- The surface of a laboratory balance on which people set beakers, flasks and 127.76 x 85.48 mm plates.
- It lies loose on a cast support 138.2 mm square and 5.4 mm deep, with corners of 3.5 mm radius. Its top edge is bevelled, 1 mm in and 1.2 mm down. Take the support's top as height 0.
- A fixed plate lies at -8.6 mm, and a hook on it reaches up to -2.4 mm through an opening in the support. Under overload the support sinks 1.5 mm, and the pan mustn't touch the plate even then.
- The rear wall is 76 mm from the centre.
- Load: 6.1 N in use; a 50 N palm now and then.
- Lifted off by hand, brushed, and wiped with water or 70% ethanol. Drips mustn't run onto the support.
- A strong magnet works below, so it mustn't be magnetic.
- Every gram is dead load on the weigh cell: 125 g at most.
- 3,000 a year.

Samples, ethanol and the magnet all point to stainless 316. The mass limit sets the thickness: at 0.6 mm the pan weighs 110 g (about 22,900 mm² × 0.6 × 0.008), while 0.8 mm would already pass 125 g.

It is a shallow tray turned upside down, laser-cut and drawn in one piece, so there are no corner seams to hold powder. At 140 mm square it takes the 127.76 mm plates whole and stays 6 mm from the rear wall.

The skirt locates the pan on the support with 0.3 mm of play each side, so it drops on and lifts off by hand. It hangs 0.5 mm below the support's underside, where drips fall clear. From there to the plate is 2.7 mm, or 1.2 mm when the support has sunk. The plate's hook comes closer: 2.4 mm below the pan's sheet, or 0.9 mm when the support has sunk. A 50 N palm bends the sheet there by about 0.4 mm (taken as a 50 mm disc resting on its rim), so it still clears.

The top edge has an outside radius of 1.8 mm, three thicknesses, and the corners 4 mm.

CAD program (FreeCAD, mm):

```python
"""Pan. z = 0 is its top face, PAN_T above the support's top."""

import FreeCAD as App
import Part
from FreeCAD import Vector

PAN_W = 140
PAN_H = 6.5
PAN_T = 0.6
PAN_R = 4


def pad(x0, x1, y0, y1, z0, z1, r):
    box = Part.makeBox(x1 - x0, y1 - y0, z1 - z0, Vector(x0, y0, z0))
    return box.makeFillet(r, [e for e in box.Edges if e.BoundBox.ZLength > 1])


def round_top(shape, r):
    top = max(shape.Faces, key=lambda f: f.CenterOfMass.z)
    return shape.makeFillet(r, top.Edges)


def pan_body(inset):
    half = PAN_W / 2 - inset
    body = pad(-half, half, -half, half, -PAN_H, -inset, PAN_R - inset)
    return round_top(body, 3 * PAN_T - inset)


pan = pan_body(0).cut(pan_body(PAN_T))

result = pan
Part.show(result)
```
